Behind the contact body of a 230 V, 32 A charging socket, a cap must hold five crimped sleeves against a plug push of up to 100 N and keep their crimps apart, inside a closed case outdoors at up to +50 °C. From the socket's axis (Y up) and the body's back face, three sleeves at X −16, 0 and 16 have 12 mm collars in 12.3 mm bores and 6 mm barrels, and two at X ±8, Y 11.2 have 8.5 mm collars in 8.8 mm bores and 2.4 mm barrels; all collars end 5 mm behind the face and all barrels 15 mm. Bosses for 2.9 mm screws end 9 mm behind it at (±18.5, 11.5) and (0, −21), two 3 mm temperature probes at (±16, −9.2) reach 13 mm and come with leads attached that need an anchor, and a lock motor begins at Y 24; 20,000 a year.

Mains crimps need an insulator that resists flame and does not yield under the plug, so the cap is injection moulded in PA6-GF30 V0. Its 3.5 mm plate rests on the three bosses. If all the push went through the contacts, each screw would take about 100/3 = 33 N.

Five hollow spigots stand 4 mm forward into the bores and end against the collars, so no sleeve can slide back. On the other side they continue as shrouds to 18 mm behind the body, 3 mm past the barrels' ends. The large shrouds are 12 mm across at 16 mm spacing, which leaves 4 mm of air between them as well as their walls.

The sleeves' leads are threaded through the spigots before crimping. The probes come with their leads on, so they get 3.6 mm notches, open at the plate's edge, into which the leads are laid. A tongue at the side, 4 mm wide with an 8 mm head, takes a cable tie that anchors them.

The part in build123d (millimetres):

```python
"""Rear cap. Z runs along the socket's axis toward the plug; the body's back face lies at Z -24.5 (BODY_BACK), not at 0."""

from math import radians, tan
from build123d import *

DRAFT = 1
TIGHT_ROOT = 0.75
SCREW_HOLE = 3.2
WELL_R = 25.9
WELL_FLAT = 18.9
WELL_DEPTH = 35.5
MOUTH = 13.5
BODY_WALL = 2.5
POWER = {"N": (-16, 0), "PE": (0, 0), "L": (16, 0)}  # looking into the socket, flat up, N and CP lie left, L1 and PP right
PILOTS = {"CP": (-8, 11.2), "PP": (8, 11.2)}
FLOOR = MOUTH - WELL_DEPTH
BODY_BACK = FLOOR - BODY_WALL
POWER_SLEEVE = dict(bore=5.8, relief=6.2, outside=8, length=26, floor=7.5, collar=12, barrel=6, wire=3.6, slit=0.8, finger=16, clip=True)
PILOT_SLEEVE = dict(bore=2.8, relief=3.2, outside=4.6, length=24, floor=9.5, collar=8.5, barrel=2.4, wire=1.1, slit=0.5, finger=12, clip=False)
CONTACTS = [([*POWER.values()], POWER_SLEEVE), ([*PILOTS.values()], PILOT_SLEEVE)]
COLLAR = 3
SLEEVE_Z = BODY_BACK - 2
PROBES = [(POWER[pole][0], -9.2) for pole in ("N", "L")]
PROBE = 3
CAP_Z, CAP = BODY_BACK - 9, 3.5
CAP_SCREWS = [(-18.5, 11.5), (18.5, 11.5), (0, -21)]
TIE_NECK, TIE_NECK_W, TIE_HEAD = (-32, PROBES[0][1]), 4, (3, 8)  # the rear cap's tongue for the tie round the thermistors' leads


def posts(places, d, z0, z1, draft=0):
    """Round bosses or holes, d across at z0."""
    with BuildPart() as p:
        with BuildSketch(Plane.XZ):
            Polygon((0, z0), (d / 2, z0), (d / 2 - abs(z1 - z0) * tan(radians(draft)), z1), (0, z1), align=None)
        revolve(axis=Axis.Z)
    return [Pos(at) * p.part for at in places]


def well(grow=0):
    """The Type 2 outline: a circle with a flat on top."""
    with BuildSketch() as s:
        Circle(WELL_R + grow)
        with Locations((0, WELL_FLAT + grow)):
            Rectangle(80, 20, align=(Align.CENTER, Align.MIN), mode=Mode.SUBTRACT)
    return s.sketch


with BuildPart() as p:
    with BuildSketch(Plane.XY.offset(CAP_Z - CAP)):
        add(well(1))
        with Locations(PROBES):  # open notches, into which the thermistors' leads are laid
            SlotCenterPoint((0, -WELL_R / 2), (0, 0), PROBE + 0.6, mode=Mode.SUBTRACT)
        with Locations(TIE_NECK), Locations((-TIE_NECK_W, 0)):  # the tongue to which they are tied
            Rectangle(*TIE_HEAD)
            Rectangle(WELL_R / 2, TIE_NECK_W, align=(Align.MIN, Align.CENTER))
        fillet([v for v in vertices() if v.Y < -1 and Vector(v).length > WELL_R], TIGHT_ROOT)
    extrude(amount=CAP)
    for places, sleeve in CONTACTS:
        add(posts(places, sleeve["collar"], CAP_Z, SLEEVE_Z - COLLAR, DRAFT))
        add(posts(places, sleeve["collar"], CAP_Z - CAP, CAP_Z - 9, DRAFT))
        add(posts(places, sleeve["barrel"] + 0.3, SLEEVE_Z - COLLAR, CAP_Z - 9, -DRAFT), mode=Mode.SUBTRACT)
    add(posts(CAP_SCREWS, SCREW_HOLE, CAP_Z - CAP, CAP_Z), mode=Mode.SUBTRACT)

result = p.part
```
